On top of a lift carriage, a housing encloses the device that senses a slack rope. 12 a year, indoors, in lint.

Datum: the flat plate it stands on; z up, on the rope's axis.

- A 20 mm rod runs up the axis. Its flange, 70 mm across, has its top at z = 7 and drops 3 mm when the rope slackens.
- A spring, 30 mm outside and 31 mm long as fitted, pushes the flange down with 230 N and needs a seat above.
- A valve with an M16 x 1.5 neck, 8 mm of it threaded, screws in from above at x = 28. Its plunger reaches 39 mm below the valve's seat and must meet the flange.
- Four M8 screws on a 108 mm circle, at 45 degrees, clamp the housing. The plate pulls up against it with up to 3.0 kN.
- A junction block sits on top: two M4 screws at x = -51, y = ±16.

The housing is an upturned cup, turned from 6061-T6 bar, then drilled and tapped. Black anodising protects it.

The valve and the spring set its heights. The plunger's 39 mm above the flange at 7 put the top at 46 mm. The spring ends at 7 + 31 = 38 mm, so the roof is 8 mm thick, just the length of the valve's thread.

The bore is 84 mm and clears the moving flange by 7 mm all round. The outside is 128 mm, which leaves a 22 mm wall. The M8 screws run down through this wall, so the rope's pull goes from the plate through solid metal to their heads. The junction block's M4 holes are also in it, 10 mm deep, and do not open into the chamber.

The rod passes the roof through a 20.5 mm hole, which guides it a second time. Two shallow grooves run round the outside.

CAD program (build123d, mm):

```python
"""Collar."""

import math
from build123d import *

UP = (0, 0, 1)
DOWN = (0, 0, -1)
RIGHT = (1, 0, 0)
SIDES = (-1, 1)
STANDOFF_R = 54
COLLAR_D = 128
COLLAR_H = 46
TIE_D = 20
SPIRAL_R = 53
TRIP_X = 28
TRIP_NECK = 16
COLLAR_ROOF = 8


def sin(degrees):
    return math.sin(math.radians(degrees))


def cos(degrees):
    return math.cos(math.radians(degrees))


def at(origin, z=UP, x=None):
    """A place whose own z, and x if given, point these ways."""
    return Location(Plane(origin, x_dir=x or (RIGHT if abs(tuple(z)[0]) < 1e-9 else None), z_dir=z))


def circle_of(radius, count, z, start=0):
    return [(radius * cos(start + 360 * k / count), radius * sin(start + 360 * k / count), z) for k in range(count)]


PITCH = {3: 0.5, 4: 0.7, 5: 0.8, 6: 1, 8: 1.25, 10: 1.5, 12: 1.75, 16: 2}


def drilled(spots, d, depth, along=DOWN, **more):
    """Rows of a hole table. More: sink (a countersink's diameter), ream, blind, pointed, pitch."""
    return [dict(at=tuple(spot), along=tuple(along), d=d, depth=depth, **more) for spot in spots]


def tapped(spots, d, depth, along=DOWN, pitch=None, **more):
    return drilled(spots, d, depth, along, pitch=pitch or PITCH[d], **more)


def tap_drill(hole):
    """Diameter and depth of the drill under a thread; a blind one runs on for four pitches."""
    return round(hole["d"] - hole["pitch"] + 0.001, 1), hole["depth"] + 4 * hole["pitch"] * hole.get("blind", False)


def rod(d, start, length, along=UP, mode=Mode.ADD):
    with Locations(at(start, along)):
        Cylinder(d / 2, length, align=(Align.CENTER, Align.CENTER, Align.MIN), mode=mode)


def turned(*corners, mode=Mode.ADD):
    """Revolves corners (diameter, z) about z; a third number chamfers that corner."""
    points, outline = [Vector(c[0] / 2, c[1]) for c in corners], []
    for k, (corner, point) in enumerate(zip(corners, points)):
        near = points[k - 1], points[(k + 1) % len(points)]
        outline += [point + (p - point).normalized() * corner[2] for p in near] if len(corner) > 2 else [point]
    with BuildSketch(Plane.XZ) as sketch:
        Polygon(*outline, align=None)
    revolve(sketch.sketch, Axis.Z, mode=mode)


def cut(*tables):
    for hole in (h for table in tables for h in table):
        rod(hole["d"], hole["at"], hole["depth"], hole["along"], Mode.SUBTRACT)
        if hole.get("blind") and "pitch" in hole:
            core, depth = tap_drill(hole)
            rod(core, hole["at"], depth, hole["along"], Mode.SUBTRACT)
        if hole.get("pointed"):
            core, depth = tap_drill(hole) if "pitch" in hole else (hole["d"], hole["depth"])
            with Locations(at(hole["at"], hole["along"]) * Pos(0, 0, depth)):
                Cone(core / 2, 0, 0.3 * core, align=(Align.CENTER, Align.CENTER, Align.MIN), mode=Mode.SUBTRACT)
        if "sink" in hole:
            with Locations(at(hole["at"], hole["along"])):
                Cone(hole["sink"] / 2, hole["d"] / 2, (hole["sink"] - hole["d"]) / 2, align=(Align.CENTER, Align.CENTER, Align.MIN), mode=Mode.SUBTRACT)


SPIRAL_END_SCREWS = [(s * 16, 0, 0) for s in SIDES]
STANDOFFS = circle_of(STANDOFF_R, 4, 0, 45)
FOOT_X = 2 - SPIRAL_R
COLLAR_HOLES = (drilled(STANDOFFS, 9, COLLAR_H, UP) + tapped([(FOOT_X, x, COLLAR_H) for x, _, _ in SPIRAL_END_SCREWS], 4, 10, blind=True)
                + tapped([(TRIP_X, 0, COLLAR_H)], TRIP_NECK, COLLAR_ROOF, pitch=1.5))
TIE_GUIDE = TIE_D + 0.5

rings = [corner for z in (13, 29) for corner in ((COLLAR_D, z), (COLLAR_D - 4, z), (COLLAR_D - 4, z + 4), (COLLAR_D, z + 4))]
with BuildPart() as part:
    turned((84, 0, 1), (COLLAR_D, 0, 1), *rings, (COLLAR_D, COLLAR_H, 1), (TIE_GUIDE, COLLAR_H, 0.5), (TIE_GUIDE, COLLAR_H - COLLAR_ROOF, 0.5), (84, COLLAR_H - COLLAR_ROOF))
    cut(COLLAR_HOLES)

result = part.part
```
